Two hollow brush rollers lie end to end under a pool cleaning robot. This piece hangs between them and is the bearing for both inner ends.

Datum: the rollers' axis, midway between them.
- Above: a flat roof 31.6 mm over the axis, with two ST2.9 screws from above, 8 mm either side, square to the axis.
- Rollers: open ends 4.5 mm from the middle, bore radius 15.5 mm there and 15.4 mm at 14 mm, end faces out to radius 21.
- They turn at 134 rpm, at times in opposite directions.
- A jammed blade pushes with up to 26 N.
- The drums must fill with water and lose their air through this end.
- The floor is 29.9 mm below the axis.

It runs in sandy pool water without grease. 40,000 are needed a year.

Acetal slides well in water, so the piece is bearing and bracket in one moulding. A 2.4 mm web stands between the rollers, and a sleeve of 15.2 mm radius runs 9.5 mm into each drum. That leaves 0.2 mm of radial play, and room for fine grit to wash out.

Rings on both sides of the web reach 4 mm from the middle and take end thrust, with 0.5 mm of play to each drum. At 26 N over a sleeve 30 mm across, the pressure is far below 1 MPa.

Slots 9 mm wide at the bottom and top of the sleeves let water in and air out. The web is open in its middle, so both drums fill together. A strip 23 mm wide runs from it up to the roof, with two bosses for the screws. The mould parts in the web, and a slide cores the screw holes.

The model, in CadQuery:

```python
"""Roller hanger."""

from math import cos, radians, tan
import cadquery as cq

AXLE_Z = 82
MODULE = 1.5
RING_TEETH = 86
ROLLER_TEETH = 15
ROLLER_ANGLE = 12  # the rollers lie this far outward from plumb under the axles
ROLLER_Z = AXLE_Z - MODULE * (RING_TEETH - ROLLER_TEETH) / 2 * cos(radians(ROLLER_ANGLE))
ST29 = dict(pilot=2.3, boss=6.2, clear=3.3)
SIDES = (1, -1)


def lean(height, draft):
    return height * tan(radians(draft))


def pilot(mouth, screw, depth):
    """The cored hole for a tapping screw, with its lead-in."""
    r = screw["pilot"] / 2
    profile = [(0, 0), (r + 0.5, 0), (r + 0.05, -0.6), (r - 0.07, -depth), (0, -depth)]
    return cq.Workplane("XY", origin=mouth).polyline(profile).close().revolve(360, (0, 0, 0), (0, 1, 0))


def turned(profile):
    """A body of revolution about z from points (radius, height)."""
    return cq.Workplane("XZ").polyline(profile).close().revolve(360, (0, 0, 0), (0, 1, 0))


CHAMBER = [(72.7, 10), (74.7, 44, 12), (88, 61.5, 10), (121, 61.5, 12), (166, 40)]
HANGER_SCREW_Y = 8
ROLLER_SPAN = (4.5, 129.2)
DRUM_D = (37, 34.8)
DRUM_WALL = 3
FLOOD_SLOT = 9


def drum_r(z):
    (z0, z1), (d0, d1) = ROLLER_SPAN, DRUM_D
    return (d0 + (d1 - d0) * (z - z0) / (z1 - z0)) / 2


HANGER_TOP = CHAMBER[2][1] - ROLLER_Z


def make_roller_hanger():
    """Centre bearing of two rollers, with z along their axis and y upward. Its slots flood the drums from below and let their air out above."""
    journal = drum_r(14) - DRUM_WALL - 0.2
    hanger = (
        cq.Workplane("XY")
        .circle(19)
        .extrude(1.2, both=True)
        .union(cq.Workplane("XY").box(2 * HANGER_SCREW_Y + 7, HANGER_TOP, 2.4, centered=(True, False, True)))
        .cut(cq.Workplane("XY").circle(journal - 1).extrude(5, both=True))
    )
    hanger = hanger.union(turned([(journal - 2, -14), (journal - 0.6, -14), (journal, -13), (journal + 0.13, 0), (journal, 13), (journal - 0.6, 14), (journal - 2, 14), (journal - 2.15, 0)]))
    hanger = hanger.union(turned([(17.6, -4), (19.2, -4), (19.3, 0), (19.2, 4), (17.6, 4), (17.5, 0)]))  # thrust ring

    depth = 15 - 1.2
    more = 2 * lean(depth, 1)
    slot = (
        cq.Workplane("XY", origin=(0, 0, 1.2))
        .rect(FLOOD_SLOT, 2 * 19.8)
        .workplane(offset=depth)
        .rect(FLOOD_SLOT + more, 2 * 19.8 + more)
        .loft(ruled=True)
    )
    hanger = hanger.cut(slot).cut(slot.mirror("XY"))

    bosses = (
        cq.Workplane("XZ", origin=(0, HANGER_TOP, 0))
        .pushPoints([(s * HANGER_SCREW_Y, 0) for s in SIDES])
        .circle(ST29["boss"] / 2)
        .extrude(11)
    )
    hanger = hanger.union(bosses)
    for s in SIDES:
        hanger = hanger.cut(pilot((s * HANGER_SCREW_Y, HANGER_TOP, 0), ST29, 10))
    return hanger


result = make_roller_hanger()
```
